Two AA cells lie side by side in opposite directions, and this contact joins them in series at one end of their box. The datum is midway between the cell axes, which lie at x = ±7.3, with y toward the box's floor at 7.4 and z toward the cells. The plus pole is at x = −7.3. At x = +7.3 a coil spring, 5.4 mm across in 0.5 mm wire, must be carried for the minus pole. The plate drops floor-first into a slot 0.45 mm wide, with ends at x = ±12.85, both measured at the floor; each side opens by 0.5° toward the cover. A cover latch 4.4 mm wide passes through its plane between y = −8.1 and −6.0. The cover's inner face lies at y = −8.1 and bends up to 0.5 mm toward the plate as the latch rides over a sill in the box. The current is 0.22 A, or 0.73 A stalled. Pupils push it in by hand, and it must stay when cells are pulled out. Quantity: 50,000 a year.

A flat contact with two formed spots is stamping work, in 0.4 mm DC01 strip with nickel for a clean contact. The plate is 25.6 mm wide and 14.9 mm high and slides freely into the slot.

A tooth on each edge stands out 0.34 mm at its rounded tip and bites 0.25 mm into the slot's end, which the draft has set back to x = 12.885 there. Its long 2 mm flank goes in first and its short 1 mm flank resists coming out, so no screw or glue is needed.

For the plus pole there is a dimple 0.8 mm high and 3 mm across its top. For the spring a drawn collar of 4.48 mm fits tightly inside the 4.4 mm coil. The coil's own tolerance can use up that 0.08 mm, so a straight collar wouldn't surely hold the spring. The collar is therefore stamped straight, and once the spring is on, its rim is flared to 4.9 mm above the end coil, which takes it 0.21 mm outward over the 0.5 mm wire. The program draws it flared. A notch 10 mm wide, up to y = −4.6, leaves the latch 1.4 mm above, or 0.9 mm as it rides over the sill, and 2.8 mm at each side. The plate's lower edge at y = −7.5 clears the cover by 0.1 mm at its full bend. Corners are rounded to 0.4 mm.

CAD program (CadQuery, mm):

```python
"""Bridge plate."""

import cadquery as cq

FIT = 0.1
BOX_HIGH = 18
BOX_FLOOR = 1.2
COVER_FLOOR = 1.3
WINDOW_WIDE = 10
BARB = 0.5
CELL_APART = 14.6
CELL_Z = 9.4
RIB = 1.2
RIB_TOP = 6
PLATE_THICK = 0.4
PLATE_WIDE = 11
DIMPLE_D, DIMPLE_HIGH, COLLAR_HIGH, PLATE_R = 3, 0.8, 0.8, 0.4
TOOTH_AT, TOOTH_LONG, TOOTH_HIGH = 2, 2, 0.35  # on each edge of a plate, to bite into its slot
SPRING_D = 5.4
SPRING_WIRE = 0.5

FLOOR_Z = BOX_HIGH - BOX_FLOOR
PLATE_LOW = COVER_FLOOR + BARB + FIT  # room for the cover to bend as its latch rides over the sill
PLATE_EDGE = (CELL_APART + PLATE_WIDE) / 2
COLLAR_D = SPRING_D - 2 * SPRING_WIRE + 0.08
FLARE_D = SPRING_D - SPRING_WIRE  # the collar's rim, flared over the end coil to the middle of its wire once the spring is on

PLATE_TOP, PLATE_FOOT, NOTCH_ROOT = FLOOR_Z - CELL_Z, PLATE_LOW - CELL_Z, RIB_TOP - RIB - CELL_Z


def toothed_edge(x):
    """A plate's edge up to its top; the tooth's long flank leads into the slot."""
    foot = PLATE_TOP - TOOTH_AT - TOOTH_LONG
    return [(x, foot - 1), (x + TOOTH_HIGH, foot), (x, foot + TOOTH_LONG), (x, PLATE_TOP)]


def bridge_plate_outline():
    notch = WINDOW_WIDE / 2
    right = [(notch, NOTCH_ROOT), (notch, PLATE_FOOT), (PLATE_EDGE, PLATE_FOOT), *toothed_edge(PLATE_EDGE)]
    return right + [(-x, y) for x, y in right[::-1]]


def turned(x, profile):
    """A round solid about the upright axis at x, from (radius, z) points."""
    return cq.Workplane("XZ", origin=(x, 0, 0)).polyline(profile).close().revolve(360, (0, 0), (0, 1))


outline = bridge_plate_outline()
dimple_x = -CELL_APART / 2
collar_x = CELL_APART / 2

plate = cq.Workplane("XY").polyline(outline).close().extrude(PLATE_THICK).edges("|Z").fillet(PLATE_R)

foot = DIMPLE_D + 2 * DIMPLE_HIGH
dimple = turned(dimple_x, [(0, 0), (foot / 2, 0), (DIMPLE_D / 2, DIMPLE_HIGH), (0, DIMPLE_HIGH)])
plate = plate.union(dimple.translate((0, 0, PLATE_THICK))).cut(dimple)

coil_top, collar_top = PLATE_THICK + SPRING_WIRE, PLATE_THICK + COLLAR_HIGH


def collar(d, flare_d, z0):
    """A round boss or bore from z0, d across up to the coil's top and flared above it."""
    return turned(
        collar_x,
        [(0, z0), (d / 2, z0), (d / 2, coil_top), (flare_d / 2, collar_top), (0, collar_top)],
    )


plate = plate.union(collar(COLLAR_D, FLARE_D, PLATE_THICK))
plate = plate.cut(collar(COLLAR_D - PLATE_THICK, FLARE_D - PLATE_THICK, 0))

result = plate
```
